One corner of a robot's moving frame needs support in height only: a 10 mm rod slides front to back over this post, its axis 68 mm above the deck, and must stay free to shift sideways while it loads the post with up to 50 N. The rod runs on a 623 ball bearing (bore 3, outside 10, width 4 mm), and the deck offers, from the post's centre, an M6 screw from below that reaches 13 mm up and two 3 mm dowels standing 5 mm proud at (−7, −9) and (7, 9), x across the rod and y along it. The laboratory is clean but for salt splashes; 25 are made a year.

The rod's underside is 63 mm above the deck, so the bearing's axis belongs at 58 mm. The post stops at 62 mm and leaves 1 mm under the rod, which can drift sideways without touching anything but the roller.

I mill it from aluminium 6061-T6 with a 21 × 26 mm foot, which holds the M6 thread and both dowels. A slot 4.4 mm wide and 10 mm deep runs right through the top. It gives the 4 mm bearing 0.2 mm on each side and 1 mm below.

A 3 mm hole, reamed through both cheeks in one pass, takes the bearing's pin. Each cheek is 8.3 mm thick, so 50 N presses on it with only 50 / (2 × 8.3 × 3) = 1 MPa. The M6 thread is 15 mm deep for 13 mm of screw.

CAD program (CadQuery, mm):

```python
"""Roller post. The rod lies on its roller, and floats sideways; the frame's other three supports are bushes, which keep it from tipping."""

import cadquery as cq

PITCH = {2: 0.4, 2.5: 0.45, 3: 0.5, 4: 0.7, 5: 0.8, 6: 1, 10: 1}  # thread pitches; M10 is a fine one
LEAD_IN = 0.3
SHEET = 2
FOOT_H = 3
BASE_T = 21
BASE_Z = FOOT_H + SHEET
DECK = BASE_Z + BASE_T
ROD_D = 10
Y_ROD_Z = 94
BUSH_L = 26
POST_W = 21
POST_PINS = [(-7, -9), (7, 9)]
ROLLER_D, ROLLER_W = 10, 4  # bearing 623
ROLLER_RISE = (ROD_D + ROLLER_D) / 2
ROLLER_Z, ROLLER_POST_TOP, POST_SLOT = Y_ROD_Z - ROLLER_RISE, 88, 10


def post(top):
    """A post with its screw and dowel holes."""
    pins = [(x, -y) for x, y in POST_PINS]  # y is reversed on the underside
    return (
        cq.Workplane("XY")
        .box(POST_W, BUSH_L, top - DECK, centered=(True, True, False))
        .faces("<Z").workplane(origin=(0, 0, 0))
        .hole(6, 15)
        .faces("<Z").workplane(origin=(0, 0, 0))
        .hole(6 - PITCH[6], 15 + 2 * PITCH[6])
        .faces("<Z").workplane(origin=(0, 0, 0))
        .pushPoints(pins)
        .cskHole(3, 3 + 2 * LEAD_IN, 90, depth=5.5)
        .faces("<Z").workplane(origin=(0, 0, 0))
        .pushPoints(pins)
        .hole(3 - 0.2, 5.5 + 0.8)
    )


result = (
    post(ROLLER_POST_TOP)
    .faces(">Z").workplane(origin=(0, 0, 0))
    .rect(ROLLER_W + 0.4, BUSH_L)
    .cutBlind(-POST_SLOT)
    .faces("<X").workplane(origin=(0, 0, ROLLER_Z - DECK))
    .cskHole(3, 3 + 2 * LEAD_IN, 90)
)
```
